Between a motor and the blower it drives we need a part that closes the motor's front and carries the blower's casing in line with it. There is no bearing here; a 40 mm shaft passes through. Zero is the motor frame's front face, forward is positive.

The frame offers a Ø190 bore, 5 mm deep, and four M6 threads on a 222 mm circle at top, bottom and sides. The blower seats at 44 mm with a spigot Ø72, 4 mm long. Its four M8 screws come from the front on a 148 mm circle, at 45° to the others, and reach 15.8 mm past the seat. Blower fins surround the space from 17 to 44 mm: stay inside 110 mm radius there.

Worst load: with the motor's support removed, about 45 kg hangs 160 mm behind the blower's seat, plus 25 Nm of torque. 3,000 a year.

The blower's seat lies 44 mm ahead of the frame, inside a ring of fins, so the shape is a deep dish. In die-cast A380 it comes out with an even wall of about 4 mm and its lugs and screw bosses in place.

Alignment is the main job. The Ø189.98 spigot toward the frame and the Ø72 bore for the blower are turned in one chucking, so they share an axis. The seat face follows.

The hanging motor makes 45 x 9.81 x 0.16 = 71 Nm. The M8 screws sit 105 mm apart in height, so the upper pair shares about 675 N, which is small. Their threads run through 17 mm bosses inside the dish, enough for the 15.8 mm of screw. Four lugs, 8 mm thick, take the M6 screws into the frame and stay behind the blower's fins.

The part in build123d (millimetres):

```python
"""Front shield."""

from math import cos, radians, sin, tan
from build123d import *

WALL = 4
STOCK = 0.6
DRAFT = 2
CLEAR = {4: 5, 5: 5.5, 6: 6.6, 8: 9, 10: 11}
PITCH = {4: 0.7, 5: 0.8, 6: 1, 8: 1.25, 10: 1.5}
TAP_DRILL = {4: 3.3, 5: 4.2, 6: 5, 8: 6.8, 10: 8.5}
THREAD = {4: 10, 5: 10, 6: 14, 8: 17, 10: 16}  # length of threads; the M8 ones here run right through
SHIELD_SEAT = 178
FRAME_FRONT = 222
PILOT_PLAY = 0.01
HUB_BOSS_R, SHIELD_SCREW_R = 36, 74
FRAME_R = 100
LUG_R = 111
LUG_W = 15
SHIELD_LUG = 8
SHIELD_SPIGOT = 4
STATOR_D = 190
CUT = Mode.SUBTRACT


def lean(height, angle=DRAFT):
    return abs(height) * tan(radians(angle))


def around(r, angle, z=0):
    return r * cos(radians(angle)), r * sin(radians(angle)), z


def circle_of(r, count, start=0, z=0):
    return [around(r, start + 360 * k / count, z) for k in range(count)]


def outline(points):
    with BuildSketch() as sketch:
        corners = [p[:2] for p in points]
        area = sum(a[0] * b[1] - a[1] * b[0] for a, b in zip(corners, corners[1:] + corners[:1]))
        Polygon(*(corners if area > 0 else corners[::-1]), align=None)
        for u, v, radius in (p for p in points if len(p) == 3):
            fillet(sketch.vertices().sort_by_distance((u, v, 0))[0], radius)
    return sketch.sketch


def revolved(points):
    with BuildPart() as body:
        with BuildSketch(Plane.XZ):
            add(outline(points))
        revolve(axis=Axis.Z)
    return body.part


def boss(d, root, tip, angle=DRAFT):
    """A drafted boss or core pin, d across at its tip."""
    return revolved([(0, root), (d / 2 + lean(tip - root, angle), root), (d / 2, tip), (0, tip)])


def prism(sketch, plane, height, angle=DRAFT):
    with BuildPart() as body:
        with BuildSketch(plane):
            add(sketch)
        extrude(amount=height)
        if angle:
            draft(body.faces().filter_by(plane, reverse=True), plane, angle)
    return body.part


def oblong(length, width, radius, at=(0, 0)):
    return outline([(at[0] + i * length / 2, at[1] + j * width / 2, radius) for i, j in ((-1, -1), (1, -1), (1, 1), (-1, 1))])


def cored(d, places, way, depth=None):
    """Core pins for holes that are then drilled and tapped."""
    depth = depth or THREAD[d] + 2 * PITCH[d]
    pin = boss(TAP_DRILL[d] - 0.5 - 2 * lean(depth, 1.2), -1, depth, 1.2)
    return [pin.moved(Plane(p, z_dir=way).location) for p in places]


def shield_screws(z=0):
    return circle_of(SHIELD_SCREW_R, 4, 45, z)


def lugs(z=0):
    return circle_of(LUG_R, 4, 0, z)


SHIELD_H = FRAME_FRONT - SHIELD_SEAT
SHIELD_FIT = STATOR_D / 2 - PILOT_PLAY
REGISTER = [(SHIELD_FIT - 0.5, -SHIELD_SPIGOT), (SHIELD_FIT, 0.5 - SHIELD_SPIGOT), (SHIELD_FIT, 0)]


def shield_dish(height, lug_h, lug_w, lug_reach):
    """An end shield: spigot below z = 0, dish and four lugs above."""
    r, end = STATOR_D / 2, -SHIELD_SPIGOT - STOCK
    with BuildPart() as dish:
        add(revolved([(0, end), (r + 0.4, end), (r + 0.6, -STOCK), (FRAME_R, -STOCK), (FRAME_R - 0.3, 5), (r + 0.5, 6), (r - 1, height, 9), (0, height)]))
        with PolarLocations(0, 4):
            add(prism(oblong(lug_reach - 88, lug_w, lug_w / 6, ((lug_reach + 88) / 2, 0)), Plane.XY.offset(-STOCK), lug_h + STOCK, 1))
        add(revolved([(0, end), (r - 3.5, end), (r - 5, height - WALL - 0.5, 5), (0, height - WALL - 0.5)]), mode=CUT)
    return dish.part


def shield_register():
    return revolved([(80, -SHIELD_SPIGOT), *REGISTER, (140, 0), (140, -10), (80, -10)])


def front_shield_casting():
    with BuildPart() as shield:
        add(shield_dish(SHIELD_H + STOCK, SHIELD_LUG, LUG_W + 1, LUG_R + 7))
        with Locations(*shield_screws()):
            add(boss(16, SHIELD_H - 1, SHIELD_H - THREAD[8]))
        add(cored(8, shield_screws(SHIELD_H), (0, 0, -1), THREAD[8] - 3), mode=CUT)
        with Locations(*lugs()):
            add(boss(CLEAR[6], SHIELD_LUG, -STOCK), mode=CUT)
        add(boss(2 * HUB_BOSS_R - 1.4, SHIELD_H - 6, SHIELD_H + 1), mode=CUT)
    return shield.part


with BuildPart() as shield:
    add(front_shield_casting())
    add(shield_register(), mode=CUT)
    add(revolved([(0, 0), (HUB_BOSS_R, 0), (HUB_BOSS_R, SHIELD_H - 0.5), (HUB_BOSS_R + 0.5, SHIELD_H), (140, SHIELD_H), (140, 60), (0, 60)]), mode=CUT)
    with Locations(*shield_screws(SHIELD_H)):
        Hole(4)

result = shield.part
```
